The foot of a suction pool cleaner holds the rigid body, lets it turn on a soft floor disc, and slides over sandy floors; heights are from the floor, x and y from the turning axis, +y forward. It carries the body's eight-sided base plate (34 to 37.5 mm high, its top falling to 36.9 at the sides, x ±61.5, y −61.5 to +65.5, with a 0.5 mm gate mark on the +x edge at y −12), turns in the disc's lip (97 mm bore, 13 to 17 mm high, with a ramp ring of 114 mm bore under it that reaches down to 10.5 mm), and presses on two cartridge ears at x ±29 to ±39, whose faces lie 23 mm down an axis that leans 45° forward through a point 38 mm high. It takes in 70 l/min, half from under the disc and half from above, passes 8 mm seeds, and is peeled off by hand; 20,000 are needed a year.

The pad has to stretch over a rigid plate and wear slowly on sand, so it is injection moulded in TPU. Two slides form the grooves and windows, and the soft lip strips off the mould.

The plate sits in a 3.5 mm groove under a lip that overlaps it by 8.5 mm. A pocket 0.7 mm deep clears the gate mark. Below, a 5 mm groove takes the disc's 4 mm lip with 1 mm of play, so sand washes out.

The tread is a flat ring 10 mm wide, thick enough to lose 3 mm. Six slots at least 14 mm wide and one of at least 40 mm, all 10 mm high, pass the seeds. They lose height as the tread wears, and at 3 mm of wear would be only 7 mm high, so the pad is changed after 2 mm, when they are down to 8 mm. Two windows of 32 x 9 mm at the front take in water above the disc, and a rib on the 5 mm post between them stiffens the neck.

Two rests stand 0.5 mm proud of the ears' faces, so they stay squeezed against them. Two tabs, 18 mm wide, give the fingers a hold.

The part in CadQuery (millimetres):

```python
"""Foot pad."""

import math
import cadquery as cq

LEAN, AXIS_Z = 45, 38
DRAFT = 1
DISC_LIP_Z = 13
DISC_LIP_T = 4
RAMP_Z = 10.5
PAD_HALF, PAD_CORNER = 64, 26  # eight-sided rim
PAD_NOSE, PAD_NOSE_HALF = 68, 36
PAD_RIM_Z, PAD_TOP = 31.5, 40
PAD_WALL, PAD_LIP, PAD_ROUND = 2.5, 11, 2.5
NECK_D, NECK_BORE = 96, 91
LUG_W, LUG_T, LUG_Z = 18, 3, 22
SOLE_R, SOLE_H, SHOULDER_R = 56, 12.5, 55
TREAD_R, TREAD_W, TREAD_T = 54, 10, 5  # the flat that slides on the floor, thick enough to lose 3 mm
SLOTS, SLOT_PITCH, SLOT_W, SLOT_H, REAR_SLOT_W = 6, 45, 14, 10, 40  # slots for water and debris
WINDOW_W, WINDOW_H, WINDOW_Z, POST_W = 32, 9, 21.5, 5  # under the body's front
REST_X, REST_W, REST_SQUEEZE = 33, 5, 0.5  # two soft rests press the cartridge on to its seat
GATE_Y, GATE_ROOM, GATE_ROOM_W = -12, 0.7, 10  # a pocket in the groove takes the vestige of the body's gate
PLATE_Z = 34
PLATE_T = 3.5
CART_S = 28
LEG_L = 51
TUBE = cq.Location((0, 0, AXIS_Z), (1, 0, 0), LEAN - 90)
UP = (True, True, False)


def slope(degrees):
    return math.tan(math.radians(degrees))


def outline(points, plane="XZ", z=0):
    """A closed polygon, ready to extrude or revolve; on XZ its points are (radius, height)."""
    return cq.Workplane(plane, origin=(0, 0, z)).polyline(points).close()


def turned(points):
    """A solid of revolution about Z from its (radius, height) outline."""
    return outline(points).revolve(360, (0, 0, 0), (0, 1, 0))


def mirrored(half):
    """A symmetric outline from its right half."""
    return [*half, *[(-u, v) for u, v in reversed(half) if u]]


def wedge(plane, v0, half0, v1, half1):
    """A long drafted slab: on the plane it is 2 x half0 wide at height v0 and 2 x half1 at v1."""
    return outline(mirrored([(half0, v0), (half1, v1)]), plane).extrude(250, both=True)


def foot_outline(z, inset):
    """The foot's eight-sided outline, moved in by inset."""
    side, rear, front, cut = PAD_HALF - inset, inset - PAD_HALF, PAD_NOSE - inset, inset * slope(22.5)
    half = [(PAD_CORNER - cut, rear), (side, cut - PAD_CORNER), (side, PAD_CORNER - cut), (PAD_NOSE_HALF - cut, front)]
    return outline(mirrored(half), "XY", z)


def pad_bore():
    """The foot pad's inlet as (radius, height): narrowest at the top of the slots."""
    mouth = TREAD_R - TREAD_W
    return [(mouth, 0), (mouth - 0.1, SLOT_H), (NECK_BORE / 2 - 0.3, SOLE_H + 3), (NECK_BORE / 2, PLATE_Z - 1)]


def pad_rest(side):
    """A rest inside the neck. Its top lies square to the tube, under one of the cartridge's ears."""
    _, ear_y, ear_z = (TUBE * cq.Location((0, 0, CART_S - LEG_L + REST_SQUEEZE))).toTuple()[0]
    rear, rise = ear_y - REST_W + 1, slope(90 - LEAN)
    top = [(y, ear_z + (ear_y - y) * rise) for y in (rear + REST_W, rear + 1)]
    return (
        outline([(rear - 0.3, SLOT_H), (rear + REST_W + 0.3, SLOT_H), *top, (rear, top[1][1])], "YZ")
        .extrude(side * NECK_D)
        .intersect(cq.Workplane("XY").circle(NECK_BORE / 2 + 1).extrude(PLATE_Z))
        .cut(wedge("XZ", 0, REST_X - PLATE_Z * slope(DRAFT), PLATE_Z, REST_X))
    )


neck, bore, shoulder_z = NECK_D / 2, NECK_BORE / 2, DISC_LIP_Z + DISC_LIP_T + 0.5
pad = foot_outline(PAD_RIM_Z, 0).extrude(PAD_TOP - PAD_RIM_Z).edges().fillet(PAD_ROUND)

# Neck, with the ramped tread, and the disc's groove between a flange and a shoulder
pad = pad.union(turned([
    (0, 0), (TREAD_R, 0), (SOLE_R, TREAD_T - 2), (SOLE_R - 0.5, TREAD_T - 1), (neck + 2, TREAD_T), (neck + 1, TREAD_T + 1),
    (neck + 1, SLOT_H + 0.1), (SOLE_R, RAMP_Z), (SOLE_R, SOLE_H - 0.4), (neck, SOLE_H), (neck, shoulder_z),
    (SHOULDER_R, shoulder_z + 0.4), (SHOULDER_R, shoulder_z + 2), (neck, shoulder_z + 3.5),
    (neck, PAD_RIM_Z - 0.7), (PAD_HALF - PAD_ROUND - 1, PAD_RIM_Z), (0, PAD_RIM_Z),
]))

# Two pull tabs
for side in (-1, 1):
    tab = cq.Workplane("XY").box(LUG_T, LUG_W, PLATE_Z - LUG_Z, centered=UP)
    pad = pad.union(tab.translate((side * (PAD_HALF - 2), LUG_W / 2, LUG_Z)))

# Two windows in the neck, and a post that stiffens it between them
post = mirrored([(POST_W / 2 - 0.2, bore), (POST_W / 2 - 0.6, SHOULDER_R - 1)])
pad = pad.union(outline(post, "XY", shoulder_z + 1).extrude(PAD_RIM_Z - shoulder_z))
windows = (
    cq.Workplane("XZ", origin=(0, bore / 2, 0))
    .pushPoints([(side * (POST_W + WINDOW_W) / 2, WINDOW_Z + WINDOW_H / 2) for side in (-1, 1)])
    .rect(WINDOW_W, WINDOW_H)
    .extrude(-bore)
    .edges("|Y")
    .fillet(1.5)
)
pad = pad.cut(windows)

# Inlet
pad = pad.cut(turned([(0, 0), *pad_bore(), (bore + 0.7, PLATE_Z), (0, PLATE_Z)]))

# Groove for the body's base plate, under a lip
pad = pad.cut(foot_outline(PLATE_Z, PAD_WALL).extrude(PLATE_T))
pad = pad.cut(foot_outline(PLATE_Z, PAD_LIP).extrude(PAD_TOP))

# Pocket for the vestige of the body's gate
pocket = cq.Workplane("XY").box(2 * GATE_ROOM, GATE_ROOM_W, PLATE_T, centered=UP)
pad = pad.cut(pocket.translate((PAD_HALF - PAD_WALL, GATE_Y, PLATE_Z)))

# Slots through the sole
for angle, wide in [*[(90 + (k - (SLOTS - 1) / 2) * SLOT_PITCH, SLOT_W) for k in range(SLOTS)], (-90, REAR_SLOT_W)]:
    slot = outline(mirrored([(wide / 2 + 1.5, 0), (wide / 2, SLOT_H)]), "YZ").extrude(SOLE_R + 1)
    pad = pad.cut(slot.rotate((0, 0, 0), (0, 0, 1), angle))

for side in (-1, 1):
    pad = pad.union(pad_rest(side))

result = pad
```
